Nine of these go into each freezer rack, 9,000 a year, each carrying one sample box. Datum: middle of the front edge, on the carrying face.

1. It spans two upright stainless walls, 92.5 mm apart, and joins both.
2. The back's inner face is 139.2 mm behind the datum. It has two slots, 10.2 × 0.7 mm, 25 mm each side of centre and 0.25 mm below the carrying face. At each of the rack's two outer walls, a 1 mm thick flange lies against the back and reaches 11 mm in from the wall.
3. The box is 128 × 86 × 33 mm, weighs 1.25 N and slides in from the front. Another passes below; carrying faces are 38.25 mm apart.
4. A 3 mm vertical rod passes 6 mm behind the datum and must drop through freely.
5. In the worst position a handle pulls one wall outward with 50 N at each of two points, 23.85 and 115.85 mm behind the datum, level with the shelf.
6. Melt water must run off at the rear.
7. 70 g at most; -80 to 121 °C, detergent, ethanol, autoclave steam.

A flat tray with its two sides turned down leaves nothing for the box to catch on. In 0.5 mm stainless 304 it weighs about 60 g and sags about 0.05 mm under a full box; 0.8 mm sheet would weigh 96 g.

It is laser cut and folded on the brake, 92.3 mm wide, so it slides between the walls with 0.2 mm of play. The flanges are 10 mm deep and leave 91.3 mm between them for the 86 mm box below.

Each flange has five spot welds, 4 mm under the carrying face so the handle's pull hardly peels it. Four of them sit 9 mm to each side of the two pull points.

Two shouldered tabs locate the shelf in the back. The rest of its rear edge stops 1.7 mm short, for draining; in front of an outer wall's flange 0.7 mm is left. The rod hole is 4.5 mm, which leaves 1.5 mm of play.

The model, in CadQuery:

```python
"""Shelf. Origin in the middle of the front edge, on the face that carries the box."""

import cadquery as cq

DEPTH = 139.7
COLUMN_PITCH = 93            # a bay takes a 96-tube PCR box: 91 x 37 x 130.5 clear at least
THIN, THIN_R = 0.5, 0.8      # sheet of shell, dividers and shelves, and inside radius of its folds
PLAY = 0.2                   # of walls in the shell, shelves between walls and tabs in slots
GRID_DEPTH = 137.5           # dividers and shelves leave a drain gap at the back
SHELF_FLANGE = 10
CORNER_R = 2                 # free corners that hands and boxes meet
TAB, SHOULDER = 10, 16       # a tab in the back sets a panel's place, its shoulder the depth
SHELF_TAB_PITCH = 50
WELD_D, WELD_DENT = 3.5, 0.1
SHELF_WELD_DROP = 4          # close under the fold, so that the handle's pull hardly peels the flange
SHELF_WELD_SPREAD = 9        # to each side of a point where the handle pulls
ROD_HOLE, ROD_INSET = 4.5, 6
LUG_PITCH = 92               # between the two points where the handle pulls
SHELF_WIDTH = COLUMN_PITCH - THIN - PLAY
FRONT = -DEPTH / 2
SIDES = (-1, 1)
SHELF_WELD_Y = [0, *[lug * LUG_PITCH / 2 + s * SHELF_WELD_SPREAD for lug in SIDES for s in SIDES]]


def weld_dents(plane, points):
    """The electrode's dents, to be cut from a face that lies in the workplane."""
    return plane.pushPoints(points).circle(WELD_D / 2).extrude(WELD_DENT, both=True)


def rear_tabs(pitch):
    """Two shouldered tabs on a panel whose front edge lies on the x axis; they end flush with the back."""
    places = cq.Workplane("XY", origin=(0, GRID_DEPTH, -THIN)).rarray(pitch, 1, 2, 1)
    shoulders = places.box(SHOULDER, DEPTH - THIN - GRID_DEPTH, THIN, centered=(True, False, False))
    tabs = places.box(TAB, DEPTH - GRID_DEPTH, THIN, centered=(True, False, False))
    return shoulders.union(tabs)


base = cq.Workplane("XY", origin=(0, 0, -SHELF_FLANGE))
inside = (
    base.box(SHELF_WIDTH - 2 * THIN, GRID_DEPTH, SHELF_FLANGE - THIN, centered=(True, False, False))
    .edges("|Y and >Z").fillet(THIN_R)
)
shelf = (
    base.box(SHELF_WIDTH, GRID_DEPTH, SHELF_FLANGE, centered=(True, False, False))
    .edges("|Y and >Z").fillet(THIN_R + THIN)
    .cut(inside)
    .edges("|X and <Z").fillet(CORNER_R)
    .union(rear_tabs(SHELF_TAB_PITCH))
    .faces(">Z").workplane(origin=(0, ROD_INSET, 0))
    .hole(ROD_HOLE, THIN)
)
for s in SIDES:
    flange = cq.Workplane("YZ", origin=(s * (SHELF_WIDTH / 2 - THIN), 0, 0))
    shelf = shelf.cut(weld_dents(flange, [(y - FRONT, -SHELF_WELD_DROP) for y in SHELF_WELD_Y]))

result = shelf
```
